- Final gear of a drive wheel, on the wheel's shaft. It turns the power through 90 degrees at 6.17 to 1.
- Mating pinion: 6 teeth, module 3.75 at the heel, 35 degrees of right-hand spiral, 21 mm face, 1.1 modules of addendum, 20 degrees of pressure angle, teeth 1.88 modules thick at the pitch cone. The pair runs with 0.2 mm of backlash.
- Datum: the point where the two axes cross.
- Shaft: the gear seats on a shim 26 mm from the datum, toward the wheel. From that seat, a 40 mm ground land runs 7 mm. An involute spline (module 1, 37 teeth) runs from 20 to 41 mm, and a lock nut bears at 44 mm.
- It must enter through a 144 mm opening.
- Torque: 160 N m rated, 450 N m peak, both ways, at 137 rpm in oil.
- The flanks can be neither ground nor lapped, so the mesh must forgive small errors of position.
- Quantity: 400 a year.

A 6-tooth pinion at 6.17 to 1 asks for 37 teeth. That makes the gear 139 mm across, so it passes the opening with 2.5 mm all round.

Since the flanks can't be finished after hardening, their shape must come off the mill. The blank is turned from 16MnCr5, and each spiral gap is cut with a ball cutter. The flanks are eased by 0.015 mm at the heel and 0.011 mm at the toe, so a small error of position doesn't load a tooth's end. Then the gear is case-hardened and tumbled, and ground only in its pilot and on its back.

The hub is 44 mm long, from seat to nut. A 40 mm pilot centres it and the spline drives. At 450 N m, half the spline's teeth bear about 36 MPa.

The front is recessed between 54 and 96 mm diameter. This leaves a 10 mm web to the toothed rim and takes out metal that carries little.

CAD program (CadQuery, mm):

```python
"""Crown gear."""

import itertools
import math
import cadquery as cq

LEAD = 0.5  # lead-in chamfer
WHEEL_BEARING = dict(bore=40, width=19)  # 32008
INNER_CUP = 36
INNER_CONE = INNER_CUP + WHEEL_BEARING["width"]
CROWN_SHIM = 1  # sets the bevel backlash
CROWN_HUB, CROWN_POCKET, CROWN_WEB = 54, 96, 16  # the web from the cones' apex
WHEEL_NUT_Y = 100
CENTRES = 82  # the datum's place along the wheel's shaft, counted from the same point as INNER_CUP and WHEEL_NUT_Y
BEVEL_MODULE, BEVEL_TEETH, CROWN_TEETH, BEVEL_FACE = 3.75, 6, 37, 21
SPIRAL, BEVEL_PRESSURE, BEVEL_BACKLASH, TIP_RELIEF = 35, 20, 0.2, 0.015
PINION_FORM = dict(teeth=BEVEL_TEETH, hand=1, addendum=1.1, flank=0.2, thick=1.88, crowning=0)
CROWN_FORM = dict(teeth=CROWN_TEETH, hand=-1, addendum=0.25, flank=0.93, thick=math.pi - PINION_FORM["thick"], crowning=0.015)
CONE = BEVEL_MODULE * math.hypot(BEVEL_TEETH, CROWN_TEETH) / 2  # apex to heel
TOE = (CONE - BEVEL_FACE) / CONE
WHEEL_SPLINE = dict(module=1, teeth=37, pilot=7, neck=13)
HUB_TEETH = 0.75


def polar(r, angle):
    return (r * math.cos(math.radians(angle)), r * math.sin(math.radians(angle)))


def gear_outline(module, teeth, addendum=1.0, dedendum=1.25):
    """Involute teeth; the first points along x."""
    pitch, pressure = module * teeth / 2, math.radians(20)
    base, root, tip = pitch * math.cos(pressure), pitch - dedendum * module, pitch + addendum * module

    def flank(r, tooth, side):
        lean = math.acos(min(base / r, 1))
        half = math.pi / 2 / teeth + math.tan(pressure) - pressure - math.tan(lean) + lean
        return polar(r, 360 * tooth / teeth + side * math.degrees(half))

    steps = [root + (tip - root) * f for f in (0, 0.15, 0.4, 0.7, 1)]
    outline = cq.Workplane("XY").moveTo(*flank(root, 0, -1))
    for k in range(teeth):
        outline = (
            outline.spline([flank(r, k, -1) for r in steps[1:]], includeCurrent=True)
            .threePointArc(polar(tip, 360 * k / teeth), flank(tip, k, 1))
            .spline([flank(r, k, 1) for r in steps[-2::-1]], includeCurrent=True)
            .threePointArc(polar(root, 360 * (k + 0.5) / teeth), flank(root, k + 1, -1))
        )
    return outline.close()


def spline_d(spline, modules):
    """The diameter that lies so many modules outside a spline's pitch circle."""
    return spline["module"] * (spline["teeth"] + 2 * modules)


def hub_spline(spline):
    """The hole in a hub."""
    return gear_outline(spline["module"], spline["teeth"], addendum=1.2, dedendum=HUB_TEETH)


def pitch_cone(form):
    return math.asin(BEVEL_MODULE * form["teeth"] / 2 / CONE)


def bevel_lean(form, modules):
    """The angle from the axis of what lies so many modules over the pitch cone at the heel."""
    return pitch_cone(form) + modules * BEVEL_MODULE / CONE


def bevel_tip(form):
    """Diameter and height of the teeth's tips at the heel."""
    lean = bevel_lean(form, form["addendum"])
    return 2 * CONE * math.sin(lean), CONE * math.cos(lean)


def bevel_twist(form, distance):
    """How far a tooth has wound round the axis at this distance from the apex; its spiral angle is the same all along."""
    return form["hand"] * math.tan(math.radians(SPIRAL)) / math.sin(pitch_cone(form)) * math.log(distance / CONE)


def bevel_flank(form, points=9):
    """Half a gap, from the middle of its round root up a spherical involute to just past the tip, as angles (from the axis, round it)."""
    cone, spiral = pitch_cone(form), math.radians(SPIRAL)
    base = math.asin(math.sin(cone) * math.cos(math.atan(math.tan(math.radians(BEVEL_PRESSURE)) / math.cos(spiral))))
    start, tip, end = (bevel_lean(form, modules) for modules in (-form["flank"], form["addendum"], form["addendum"] + 0.08))

    def unrolled(lean):
        return math.acos(math.cos(lean) / math.cos(base)) / math.sin(base) - math.acos(math.tan(base) / math.tan(lean))

    def turn(lean):
        eased = BEVEL_BACKLASH / 4 + TIP_RELIEF * max((lean - cone) / (tip - cone), 0) ** 3
        return (math.pi - form["thick"]) / form["teeth"] + unrolled(lean) - unrolled(cone) + eased / (CONE * math.sin(cone))

    square = math.cos(math.atan(math.tan(spiral) * math.sin(start) / math.sin(cone)))  # widths square to the spiral
    half, above = (square * turn(lean) * math.sin(lean) for lean in (start, start + 1e-5))
    slope = math.atan2(above - half, 1e-5)
    radius, root = half / math.cos(slope), []
    for k in range(points // 2):
        angle = math.pi / 2 - (math.pi / 2 - slope) * k / (points // 2)
        lean = start - radius * (math.sin(angle) - math.sin(slope))
        root.append((lean, radius * math.cos(angle) / (square * math.sin(lean))))
    return root + [(lean, turn(lean)) for lean in (start + (end - start) * k / (points - 1) for k in range(points))]


def bevel_point(form, lean, turn, distance):
    """A point of the gap that crosses the x axis at the heel."""
    along = 2 * (CONE - distance) / BEVEL_FACE - 1
    crowned = 1 + form["crowning"] * along**2 / ((math.pi - form["thick"]) * BEVEL_MODULE / 2)
    angle = turn * crowned + bevel_twist(form, distance)
    return cq.Vector(math.sin(lean) * math.cos(angle), math.sin(lean) * math.sin(angle), math.cos(lean)) * distance


def bevel_gap(form, sections):
    """The room between two teeth, lofted through sections square to the pitch line."""
    half = bevel_flank(form)
    across = [(lean, -turn) for lean, turn in half[:0:-1]] + half
    heel = [bevel_point(form, *angles, CONE) for angles in across]
    steps = [0, *itertools.accumulate((b - a).Length for a, b in zip(heel, heel[1:]))]
    first, last = CONE - BEVEL_FACE - 4, CONE + 8

    def in_plane(plane, lean, turn):
        distance = plane.origin.Length
        for _ in range(12):
            distance *= plane.origin.Length / bevel_point(form, lean, turn, distance).dot(plane.zDir)
        return plane.toLocalCoords(bevel_point(form, lean, turn, distance)).toTuple()[:2]

    wires = []
    for k in range(sections):
        middle = bevel_point(form, pitch_cone(form), 0, first * (last / first) ** (k / (sections - 1)))
        plane = cq.Plane(origin=middle, xDir=cq.Vector(-middle.y, middle.x, 0), normal=middle)
        points = [in_plane(plane, *angles) for angles in across]
        wires.append(
            cq.Workplane(plane)
            .spline(points, parameters=steps)
            .lineTo(*in_plane(plane, bevel_lean(form, form["addendum"] + 1), 0))
            .close()
            .val()
        )
    return cq.Solid.makeLoft(wires)


CROWN_SEAT = INNER_CONE + CROWN_SHIM
CROWN_D, CROWN_TIP = bevel_tip(CROWN_FORM)
CROWN_FRONT, CROWN_BACK = CENTRES - WHEEL_NUT_Y, CENTRES - CROWN_SEAT
CROWN_BORE, CROWN_MINOR = WHEEL_BEARING["bore"], spline_d(WHEEL_SPLINE, -HUB_TEETH)
CROWN_STEP = CROWN_BACK - WHEEL_SPLINE["pilot"] - WHEEL_SPLINE["neck"]
CROWN = [
    (CROWN_MINOR / 2, CROWN_FRONT + LEAD),
    (CROWN_MINOR / 2 + LEAD, CROWN_FRONT),
    (CROWN_HUB / 2 - 1, CROWN_FRONT),
    (CROWN_HUB / 2, CROWN_FRONT + 1),
    (CROWN_HUB / 2, CROWN_WEB),
    (CROWN_POCKET / 2, CROWN_WEB),
    (CROWN_POCKET / 2, CROWN_TIP * TOE),
    (CROWN_D / 2 * TOE, CROWN_TIP * TOE),
    (CROWN_D / 2, CROWN_TIP),
    (CROWN_D / 2, CROWN_BACK - 2),
    (CROWN_D / 2 - 2, CROWN_BACK),
    (CROWN_BORE / 2 + LEAD, CROWN_BACK),
    (CROWN_BORE / 2, CROWN_BACK - LEAD),
    (CROWN_BORE / 2, CROWN_STEP),
    (CROWN_MINOR / 2 + LEAD, CROWN_STEP),
    (CROWN_MINOR / 2, CROWN_STEP - LEAD),
]

gap = bevel_gap(CROWN_FORM, 7)
gaps = cq.Workplane("XY").polarArray(0, 0, 360, CROWN_TEETH).eachpoint(lambda loc: gap.moved(loc))
crown = (
    cq.Workplane("XZ")
    .polyline(CROWN)
    .close()
    .revolve(360, (0, 0, 0), (0, 1, 0))
    .cut(gaps)
    .cut(hub_spline(WHEEL_SPLINE).extrude(CROWN_BACK, both=True))
)

result = crown
```
